A spray boom on a crop-spraying helicopter is a tube filled with liquid, and this part closes its outer end for good. The tube is aluminium, 20 mm outside and 18 mm inside, cut square. The pump holds it at up to 2.4 bar, and the contents are water with pesticides. The clamp of the outermost spray nozzle, 38 mm across, stops 7 mm short of the tube's end. All three nozzles of a boom are slid on over this end after it is closed, so the part may not stand out past the tube's 20 mm. Crews carry the boom by hand, so no sharp edge may be left. There are two booms on each machine: 240 parts a year.

At 2.4 bar the liquid pushes on the 18 mm bore with 0.24 × 254 = 61 N. That is little enough for glue, which also seals, so no thread or O-ring is needed.

The plug is turned from aluminium bar in one go, parted off and anodised against the chemicals. Its spigot is 17.9 mm across, which leaves 0.05 mm all round for the glue. It is 8 mm long with a 1 mm lead-in. The 7 mm that bond have an area of π × 17.9 × 7 = 394 mm², so the glue carries only 0.16 MPa.

A 3 mm head, 20 mm across, stops on the tube's end and sits flush with its outside. Its outer edge is chamfered by 1 mm for the hands that carry it.

The part in FreeCAD (millimetres):

```python
"""Arm plug."""

import FreeCAD as App
import Part
from FreeCAD import Vector


def turn(corners):
    """Revolves a profile of (radius, height) corners about Z."""
    points = [Vector(r, 0, z) for r, z in corners]
    profile = Part.Face(Part.makePolygon(points + points[:1]))
    return profile.revolve(Vector(0, 0, 0), Vector(0, 0, 1), 360)


part = turn([(0, -3), (9, -3), (10, -2), (10, 0), (8.95, 0), (8.95, 7), (8.5, 8), (0, 8)])

result = part
Part.show(result)
```
